At the foot of a skimmer's arm, this part holds the lower belt pulley. It works under the surface of warm, oily coolant.

Datum: the pulley's axis and the middle of its width.

- Pulley: 33 mm wide, flanges 38 mm, free to turn on a 6 mm axle that this part carries.
- Above: a rod of 12.9 mm with its end face 27.5 mm over the axis. An 8 mm spigot with a flat, 2.5 mm from the rod's axis, points down from it; the flat faces along the pulley's axis and sets the direction. The spigot is 2.5 mm long, and the rod is TIG welded to this part.
- The belt runs up 16 mm to either side of the axis, and round 16 mm beneath it. It comes off sideways.
- The whole end passes a round opening of 50.8 mm.
- Loads: belt pull of 32 N upwards; a knock of 50 N from any side.
- 1,500 a year.

The pulley needs a support on each side and the rod one in the middle, which makes a U. It is laser cut from 2.5 mm 304 and folded, with no tooling.

The legs stand 34 mm apart, so the pulley has 0.5 mm on each side. They are 16 mm wide, half the space between the belt's runs, and end in a round of 8 mm below the axle. The belt passes clear all round. Outside, the U measures 39 x 16 mm, and its corners lie 21 mm from the middle, inside the opening's 25.4.

If one leg took the whole knock, it would bend at 50 × 25 / 16.7 mm³ = 75 MPa.

The top's underside is 25 mm over the axis, 6 mm clear of the flanges. Its hole copies the spigot with 0.2 mm of play, flat included, so the fork only goes on facing the right way. The axle holes are 6.4 mm.

CAD program (build123d, mm):

```python
"""Fork."""

from build123d import *

FORK_T = 2.5
TAIL_W = 33
FORK_GAP, FORK_W, FORK_H = TAIL_W + 1, 16, 27.5  # FORK_H: from the axle to its top
SPIGOT_D, SPIGOT_FLAT, SPIGOT_PLAY = 8, 2.5, 0.2  # the flat sets the fork's direction on the rod
AXLE_HOLE = 6.4
ON_BASE = (Align.CENTER, Align.MIN)


def bent(t, *corners):
    """Section of a folded sheet, from the corners of its middle line."""
    with BuildSketch() as section:
        with BuildLine():
            FilletPolyline(*corners, radius=1.5 * t)
        trace(line_width=t)
    return section.sketch


def spigot_hole():
    with BuildSketch() as hole:
        Circle((SPIGOT_D + SPIGOT_PLAY) / 2)
        split(bisect_by=Plane.YZ.offset(-SPIGOT_FLAT - SPIGOT_PLAY / 2))
    return hole.sketch


leg, top = (FORK_GAP + FORK_T) / 2, FORK_H - FORK_T / 2
with BuildPart() as fork:
    with BuildSketch(Plane.XZ):
        add(bent(FORK_T, (-leg, -FORK_W / 2), (-leg, top), (leg, top), (leg, -FORK_W / 2)))
    extrude(amount=FORK_W / 2, both=True)
    with BuildSketch(Plane.YZ):
        Circle(FORK_W / 2)
        Rectangle(FORK_W, FORK_H, align=ON_BASE)
        Circle(AXLE_HOLE / 2, mode=Mode.SUBTRACT)
    extrude(amount=FORK_GAP, both=True, mode=Mode.INTERSECT)
    extrude(spigot_hole(), FORK_H, mode=Mode.SUBTRACT)

result = fork.part
```
